The lift of a pallet truck turns on eight joints of the same kind, and one pin should serve them all: 1,600 a year.
- Each joint has two lugs, 10 mm thick, with reamed 20 mm bores. Their outer faces are 66 apart in some joints and 47 in others; beyond the narrow ones another 25 mm is free.
- Between the lugs swings a link or a hydraulic ram's eye, in dry PTFE-lined bushes of 20 mm bore. The widest eye is 43, between lugs 46 apart.
- Worst load: 13.8 kN from the ram, square to the pin.
- The pin may neither turn in its lugs nor creep out. The lug where it enters has an M5 thread, 15 mm from the bore's axis; about 22 mm around the axis is free there.
- It is pushed in by hand from one side and must come out for service.

Dry bushes want a smooth, hard-wearing shaft, so the pin is turned from 42CrMo4, ground to 19.95 and blackened. That gives 0.05 mm of play in the bores.

At the ram's eye it bends most: 6.9 kN × 17 mm is 119 Nm, and over 780 mm³ that makes 153 MPa, easy for this steel.

Its length follows the wide joints: 68 under the flange, so that the 1 mm chamfer at the end lies outside 66 mm of lugs. In the narrow joints it sticks out 21 mm, which the room allows, and one piece covers all eight.

A flange, 40 across and 4 thick, stops the pin at the lug. One M5 screw through a 6 mm hole in it, 15 from the axis, prevents both turning and creeping. Under the flange the pin is relieved by 0.5 mm on the radius for 2 mm, so the grinding wheel can run out.

The part in OpenSCAD (millimetres):

```openscad
// Pivot pin. The flange's bearing face is the origin; the relief under it lets the grinding wheel run out.

$fn = 96;

PLAY = 0.05;  // running fits; it comes off the shaft
LUG_T = 10;
RIB_GAP = 46;
RIB_OUT = RIB_GAP / 2 + LUG_T;
PIN_D = 20;
PIN_L = 2 * RIB_OUT + 2;
PIN_RELIEF = 2;
// one screw through its flange keeps a pivot pin from turning and from sliding out
FLANGE_D = 40;
FLANGE_T = 4;
LOCK_R = 15;
LOCK_HOLE = 6;

eps = 0.01;

r = (PIN_D - PLAY) / 2;
rim = FLANGE_D / 2;

difference() {
    rotate_extrude()
        polygon([
            [0, -FLANGE_T],
            [rim - 0.5, -FLANGE_T],
            [rim, 0.5 - FLANGE_T],
            [rim, 0],
            [r - 0.5, 0],
            [r - 0.5, PIN_RELIEF],
            [r, PIN_RELIEF],
            [r, PIN_L - 1],
            [r - 1, PIN_L],
            [0, PIN_L]
        ]);

    translate([LOCK_R, 0, -FLANGE_T - eps])
        cylinder(d = LOCK_HOLE, h = FLANGE_T + 2 * eps);
}
```
